Between each coil of a 400 V servo motor and the steel core round it goes this insulating liner, one to a slot, 36,000 a year. The core is 45 mm long. Each slot lies between two teeth 7 mm wide and 30° apart. Measured along a tooth's middle line from the motor's axis, the slot runs from 27.5 mm, under the tooth's lip, to its floor at 40 mm. The lips end 5.9 mm from that line, and corners are rounded 0.5 mm.

Plastic end insulators stand against the core inside 27.5 mm and outside 40 mm. Later a closing strip is pushed in under the lips, with its edges 4.05 mm from the teeth's middle lines. The coil heads run near 120 °C.

Heat and pulsed voltage call for calendered aramid paper, a thin tough card of class 200. At 0.25 mm it takes little of the slot from the copper. A steel-rule die cuts the blank, and hot creasing over a form sets it, so it springs neither shut nor out.

Five creases follow the slot: two under the lips, two at the tooth roots and one at the middle of the floor. The liner is 50 mm long and so stands 2.5 mm out of each end of the core, between the insulators' walls, where wire would otherwise pass a bare steel edge.

Its flaps run on under the lips to 6.2 mm from the tooth's middle line, 0.3 mm past the steel. The closing strip overlaps them by 2.15 mm, so no straight gap leads from wire to core.

The model, in CadQuery:

```python
"""Slot liner. Folded paper that lines one slot and stands out of the stack at both ends."""

import math
import cadquery as cq

TEETH = 12
SHEET_T, SHEETS = 0.5, 90
STACK_L = SHEET_T * SHEETS
TOOTH_W = 7
TIP_BACK = 27.5
YOKE_FACE = 40
SLOT_R = 0.5
HALF_SLOT = 180 / TEETH
PAPER_T, PAPER_OVER, LINER_TAIL = 0.25, 2.5, 6.2  # the liner runs on past the tooth's lip


def lean(height, angle):
    """How far a line at that angle moves sideways over that height."""
    return height * math.tan(math.radians(angle))


def polar(radius, angle):
    return radius * math.cos(math.radians(angle)), radius * math.sin(math.radians(angle))


def turned(point, angle):
    c, s = polar(1, angle)
    return point[0] * c - point[1] * s, point[0] * s + point[1] * c


def outline(corners):
    """A sketch through corners (u, v), or (u, v, radius) where a corner is rounded."""
    points = [c[:2] for c in corners]
    flat = cq.Sketch().polygon(points + points[:1])
    for u, v, radius in (c for c in corners if len(c) == 3):
        flat = flat.vertices(cq.selectors.NearestToPointSelector((u, v, 0))).fillet(radius).reset()
    return flat


def slot_side(inset=0.0):
    """Tip, root and floor of a slot whose middle lies along X, on the side of -Y."""
    tip, flank, yoke = TIP_BACK + inset, TOOTH_W / 2 + inset, YOKE_FACE - inset
    return [turned(p, -HALF_SLOT) for p in ((tip, flank), (yoke, flank), (yoke, lean(yoke, HALF_SLOT)))]


def liner_line(inset):
    side = [turned((TIP_BACK + inset, LINER_TAIL), -HALF_SLOT), *slot_side(inset)]
    return side + [(x, -y) for x, y in side[-2::-1]]


def folded(inset):
    line = liner_line(inset)
    return [line[0], *[(*p, SLOT_R - inset) for p in line[1:-1]], line[-1]]


result = (
    cq.Workplane("XY")
    .placeSketch(outline(folded(0) + folded(PAPER_T)[::-1]))
    .extrude(STACK_L + 2 * PAPER_OVER)
)
```
